Last gear of a reducer in a floor robot; it turns the spindle that drives the wheels.

- Driving pinion: 12 teeth, module 0.5, 20 degrees, profile shift +0.3, on a parallel axis 12.5 mm away. Its teeth run from height 0 to 3.6 mm.
- Above the pinion, on the same shaft, sits a wheel 19.7 mm across, from height 3.6 to 6.1 mm. Its teeth reach to 2.65 mm from the spindle's axis.
- Spindle: steel, 3.0 mm, with a fixed collar 4.4 mm across from height 0 to 0.8 mm. It is knurled from 1.3 to 6.4 mm. The gear goes on from above and must stop at the same height every time.
- Fixed bearing faces lie at −0.15 mm below and 7.05 mm above. The lower one is 5.4 mm across, on a 6 mm boss with a 0.3 mm chamfer.
- Torque: 45 mN·m running, 240 mN·m if the motor stalls. Speed: 100 rpm.
- Greased, quiet, no upkeep.
- 100,000 needed a year.

The centre distance gives the tooth count: 2 × 12.5 / 0.5 − 12 = 38. A shift of −0.3 balances the pinion's +0.3.

Running load on a tooth is 45 / 9.5 = 4.7 N. On a 3 mm face that is roughly 9 MPa at the root, and about 48 MPa at stall. Moulded acetal takes both, and it runs quietly on another plastic gear with grease.

The hub is 6.9 mm high, so it uses the whole knurl and leaves 0.15 mm under the upper face. It is only 4.9 mm across, to pass the wheel above the pinion with about 0.16 mm to spare. The bore is about 0.04 mm tight. A recess 4.6 mm across and 0.8 mm deep takes the collar and forms the stop. The gear's underside then lies level with the collar's, and runs on the lower face.

A shallow ring groove thins the web to 2 mm. All the teeth lie in one half of the mould, and the gate sits on the web outside the running face.

The part in CadQuery (millimetres):

```python
"""Output gear."""

import math
import cadquery as cq

DRAFT = 0.7
GEAR_TIGHT = 0.015  # press fits in acetal and PA6, as a share of the diameter
COLLAR_H = 0.8
COLLAR_W = 0.7
SPINDLE_D = 3
MODULE = 0.5
WHEEL = 38
SHIFT = 0.3
BACKLASH = 0.06
OUTPUT_W, OUTPUT_HUB_H = 3, 6.9
SLOPE = math.tan(math.radians(DRAFT))


def turned(*corners):
    """The revolve about z of an outline in (r, z)."""
    return cq.Workplane("XZ").polyline(corners).close().revolve(360, (0, 0), (0, 1))


def post(d, root, tip, lead=0.3):
    """A drafted boss or peg, d across at its chamfered tip."""
    way = math.copysign(lead, tip - root)
    return turned((0, root), (d / 2 + SLOPE * abs(tip - root), root), (d / 2, tip - way), (d / 2 - lead, tip), (0, tip))


def bore(d, mouth, end, lead=0.3):
    """A pin hole with a lead-in at its mouth."""
    way = math.copysign(lead, end - mouth)
    return turned((0, mouth), (d / 2 + lead, mouth), (d / 2, mouth + way), (d / 2, end), (0, end))


def pressed(d):
    """The bore that grips a shaft of diameter d."""
    return d - round(GEAR_TIGHT * d, 2)


def polar(radius, angle):
    return radius * math.cos(angle), radius * math.sin(angle)


def flank(module, teeth, shift):
    """(radius, half angle of the tooth) at the root, and at the start, middle and tip of a 20 degree involute."""
    pressure, pitch = math.radians(20), module * teeth / 2
    base, root, tip = pitch * math.cos(pressure), pitch - (1.25 - shift) * module, pitch + (1 + shift) * module
    involute = lambda angle: math.tan(angle) - angle
    at_base = (module * (math.pi / 2 + 2 * shift * math.tan(pressure)) - BACKLASH) / (2 * pitch) + involute(pressure)
    half = lambda radius: at_base - involute(math.acos(min(base / radius, 1)))
    start = max(base, root)
    return [(radius, half(radius)) for radius in (root, start, 0.55 * start + 0.45 * tip, tip)]


def spur(teeth, shift):
    """The outline of a spur gear, with a tooth on +x."""
    root, start, middle, tip = flank(MODULE, teeth, shift)
    step = 2 * math.pi / teeth
    at = lambda point, side, k: polar(point[0], k * step + side * point[1])
    gear = cq.Workplane("XY").moveTo(*at(root, -1, 0))
    for k in range(teeth):
        if start[0] > root[0]:
            gear = gear.lineTo(*at(start, -1, k))
        gear = (
            gear.threePointArc(at(middle, -1, k), at(tip, -1, k))
            .lineTo(*at(tip, 1, k))
            .threePointArc(at(middle, 1, k), at(start, 1, k))
        )
        if start[0] > root[0]:
            gear = gear.lineTo(*at(root, 1, k))
        if k < teeth - 1:
            gear = gear.lineTo(*at(root, -1, k + 1))
    return gear.close()


result = (
    spur(WHEEL, -SHIFT)
    .extrude(OUTPUT_W)
    .union(post(4.9, 1, OUTPUT_HUB_H, 0.2))
    .cut(turned((3.9, OUTPUT_W), (4.1, OUTPUT_W - 1), (7.1, OUTPUT_W - 1), (7.3, OUTPUT_W)))
    .cut(bore(SPINDLE_D + 2 * COLLAR_W + 0.2, 0, COLLAR_H, 0.1))
    .cut(bore(pressed(SPINDLE_D), COLLAR_H, OUTPUT_HUB_H, 0.2))
)
```
